- At the rear of a robot joint's hollow motor shaft, carry a magnetic encoder ring and centre a slow-turning cable tube inside the fast shaft.
- Datum: the shaft's rear end face.
- Shaft: hardened steel, 39.9 mm outside, with a 37.3 mm bore 5 mm deep. The hub must hold in it without screws or play.
- Tube bearing: 20 × 27 × 4 mm, from 1 mm behind the datum to 3 mm inside. It is too thin to be squeezed, and is bonded in after the hub is fitted.
- Encoder ring: 49.5 mm outside, 42.5 mm bore, 1.4 mm thick. Its front face lies 1 mm behind the datum; it is bonded.
- Speed: 2,000 rpm. Both seats must run true to the shaft.
- Needed: 80 a year.

Held by a press fit alone, the hub gets a 37.34 mm sleeve, 0.04 mm over the shaft's bore. Its 1 mm flange stops on the shaft's end and sets the encoder ring's height.

Pressing squeezes the sleeve, and the bearing seat inside shrinks by up to about as much. The seat is therefore turned to 27.06 mm. At least 0.02 mm of play remains for the adhesive, and the thin bearing is not pinched. A 1.2 mm thick shoulder sets its depth.

The ring centres on a spigot 42.47 mm across and 0.5 mm high, enough to locate it while the glue on the flange sets.

Loads are tiny, so 6061-T6 is strong enough and adds little rotating mass. The hub is turned from bar. The sleeve is cut first, then gripped in a collet while both seats are turned, so that they run true to the surface that the shaft will hold.

The part in CadQuery (millimetres):

```python
"""Large encoder hub. Pressed into the motor shaft's tail while the shaft's front stands on an anvil: it carries the motor's encoder ring, and the bearing that centres the cable tube.
The shaft's rear end face lies at z = -50.6, and +z runs into the shaft."""

import math
import cadquery as cq

FIT = 0.03  # play of a pilot, off the shaft
BALL_PLAY = 0.02  # the tube's bearing is bonded into the encoder hub, whose seat keeps this play once the hub is pressed in
EDGE = 0.3  # lead-in chamfer
SEAL_W = 4
SPRING_H = 1.2
TUBE_BALL_W = 4
READ_HEAD, AIR_GAP = (4, 8, 2.1), 0.4  # of the motor's encoder: radial, along the track, height
MOTOR_RING_W, MOTOR_RING_T = 3.5, 1.4


class Drive:
    """One size of drive. z runs along the axis toward the output, from the mouth of the link that holds the motor."""

    def __init__(s, z_gear, stack, motor_l, shaft_bore, ball_w, tube_ball, hub_press, motor_ring, pillar):
        s.tube_ball = tube_ball
        s.hub_press = hub_press
        s.motor_ring = motor_ring
        s.hub_seat = shaft_bore + 0.3
        s.overhang = (motor_l - stack) / 2
        # toward the board
        s.z_wall = z_gear - SEAL_W - 1 - ball_w
        s.z_stack = s.z_wall - 1 - s.overhang
        s.z_shield = s.z_stack - stack - s.overhang - 1
        s.z_brake = s.z_shield - ball_w - SPRING_H - 1.3
        s.z_board = s.z_brake - pillar
        s.z_rear = s.z_board + READ_HEAD[2] + AIR_GAP + MOTOR_RING_T
        s.z_tail = s.z_rear + 1


LARGE = Drive(
    z_gear=9,
    stack=13, motor_l=24,
    shaft_bore=37, ball_w=6, tube_ball=27, hub_press=0.04,
    motor_ring=49.5,  # encoders
    pillar=19)


def outline(outside, inside):
    """The section of a turned piece. Both lists run toward +z; a corner is radius, z and perhaps a chamfer."""
    corners, points = [*outside, *inside[::-1]], []
    for k, (r, z, *cut) in enumerate(corners):
        for r2, z2, *_ in (corners[k - 1], corners[(k + 1) % len(corners)]) if cut else ():
            part = cut[0] / math.hypot(r2 - r, z2 - z)
            points.append((r + (r2 - r) * part, z + (z2 - z) * part))
        points += [] if cut else [(r, z)]
    return points


def hub_section(s):
    r, pilot, sleeve, ball, shoulder = s.motor_ring / 2, (s.motor_ring - FIT) / 2 - MOTOR_RING_W, (s.hub_seat + s.hub_press) / 2, (s.tube_ball + s.hub_press + BALL_PLAY) / 2, s.z_rear + TUBE_BALL_W
    return ([(pilot, s.z_rear - 0.5, 0.2), (pilot, s.z_rear), (r, s.z_rear), (r, s.z_tail), (sleeve, s.z_tail), (sleeve, shoulder + 1.2, EDGE)],
            [(ball, s.z_rear - 0.5, EDGE), (ball, shoulder), (ball - 0.8, shoulder), (ball - 0.8, shoulder + 1.2)])


s = LARGE

hub = cq.Workplane("XZ").polyline(outline(*hub_section(s))).close().revolve(360, (0, 0, 0), (0, 1, 0))

result = hub
```
